- Foot of a robot's steel pedestal; it spreads the load on a concrete floor and holds the pedestal down.
- Datum: the pedestal's vertical axis.
- The pedestal's conical shell stands on it, 1,315 mm outside and 1,292 mm inside diameter at the foot.
- Six ribs, 15 mm thick, stand on it inside the shell, from radius 520 to 626 mm.
- Tilting moment 28 kNm from any side (the stretched arm, doubled for a hard stop), turning moment 7.75 kNm, weight 22 kN.
- Water and stone slurry lie on the floor.
- 30 a year.

The shell and ribs need a flat seat they can be welded to, so this is one ring of S235 plate, laser cut, and painted after welding. The bore is 1,000 mm, which leaves 20 mm of plate inside the ribs' ends.

Anchors must sit outside the shell where a spanner reaches them. Twelve 22 mm holes for M20 anchors lie on a 1,374 mm circle. The worst anchor pulls 4 × 28,000/(12 × 1.374) = 6.8 kN, less 1.8 kN of weight, so about 5 kN. A washer of 37 mm then clears the shell by 11 mm, which leaves room for the weld. The outside diameter of 1,430 mm keeps 17 mm of steel beyond each hole.

The anchor pulls 29 mm from the shell. Over 96 mm of plate width, a thickness of 25 mm sees only about 14 MPa.

The part in FreeCAD (millimetres):

```python
"""Floor ring."""

import math

import FreeCAD as App
import Part
from FreeCAD import Vector


def polar(r, angle):
    return Vector(r * math.cos(math.radians(angle)), r * math.sin(math.radians(angle)), 0)


def circle_of(count, pcd, first=0):
    return [polar(pcd / 2, first + 360 * k / count) for k in range(count)]


CLEAR = {3: 3.4, 4: 4.5, 5: 5.5, 6: 6.6, 8: 9, 10: 11, 12: 13, 16: 17, 20: 22, 24: 26}
FLOOR_RING_T = 25
FLOOR_RING_D, FLOOR_RING_BORE = 1430, 1000
ANCHORS = circle_of(12, 1374, first=15)

ring = Part.makeCylinder(FLOOR_RING_D / 2, FLOOR_RING_T)
bore = Part.makeCylinder(FLOOR_RING_BORE / 2, FLOOR_RING_T)
holes = [Part.makeCylinder(CLEAR[20] / 2, FLOOR_RING_T, spot) for spot in ANCHORS]

result = ring.cut([bore] + holes)
Part.show(result)
```
